Behind an opening in an instrument's sloping steel panel, one plate must carry the touch display and four keys. All positions are from the centre of the opening, x across and y up the slope.

1. The opening is 142 × 81 mm in 1.5 mm stainless sheet.
2. The display's glass, 100.4 × 61.4, lies flush with the plate's front. Its circuit board sits 8 mm behind that front, with M3 screws at (±48, ±37.5).
3. Two key boards sit at the same depth, with M3 screws at (±62, ±24). Their switch buttons, 3.5 mm across, come forward at (±62, ±12).
4. A 141 × 80 film, with a central opening of 95 × 54 for the screen, is glued over the plate and the rim of the glass. Its raised keys are 11.5 mm across at the foot and are pressed down 0.25 mm with up to 3.5 N.
5. No screw may show, and wiping with ethanol must not get behind the film.

Quantity: 2,000 a year.

Everything here refers to one front face, so a flat plate does the job: 1.5 mm stainless 304, cut by laser with no bends. The same steel as the panel lets it be welded on from behind. At 154 × 93 mm it laps the opening by 6 mm all round, which gives the weld its land.

The window is 101 × 62, leaving 0.3 mm round the glass, a gap that the film bridges easily. The four key holes are 12 mm, so that the foot of each raised key can dip without touching steel. Outside them 2.5 mm of plate remains under the film's edge for the adhesive.

Eight holes of 4.2 mm take pressed-in threaded standoffs, 8 mm long and flush with the front, which set the depth of all three boards. They lie under the film, so nothing shows.

The part in CadQuery (millimetres):

```python
"""Display plate."""

import cadquery as cq

SHEET = 1.5
OVERLAY = (142, 81)
WINDOW = (101, 62)  # the overlay seals onto the glass all round
KEY_X = 62
KEY_Y = 12
KEY_D = 12
KEYS = [(s * KEY_X, t * KEY_Y) for s in (1, -1) for t in (1, -1)]
KEY_HOLES = [(0, 24), (0, -24)]
KEY_POSTS = [(s * KEY_X, y) for s in (1, -1) for _, y in KEY_HOLES]
DISPLAY_POSTS = [(s * 48, t * 37.5) for s in (1, -1) for t in (1, -1)]

window = (
    cq.Workplane("XY")
    .rect(*WINDOW)
    .extrude(SHEET)
    .edges("|Z")
    .fillet(1)
)

result = (
    cq.Workplane("XY")
    .rect(OVERLAY[0] + 12, OVERLAY[1] + 12)
    .extrude(SHEET)
    .edges("|Z")
    .fillet(3)
    .cut(window)
    .faces(">Z")
    .workplane(origin=(0, 0, SHEET))
    .pushPoints(KEYS)
    .hole(KEY_D)
    .pushPoints(KEY_POSTS + DISPLAY_POSTS)
    .hole(2 * 2.1)
)
```
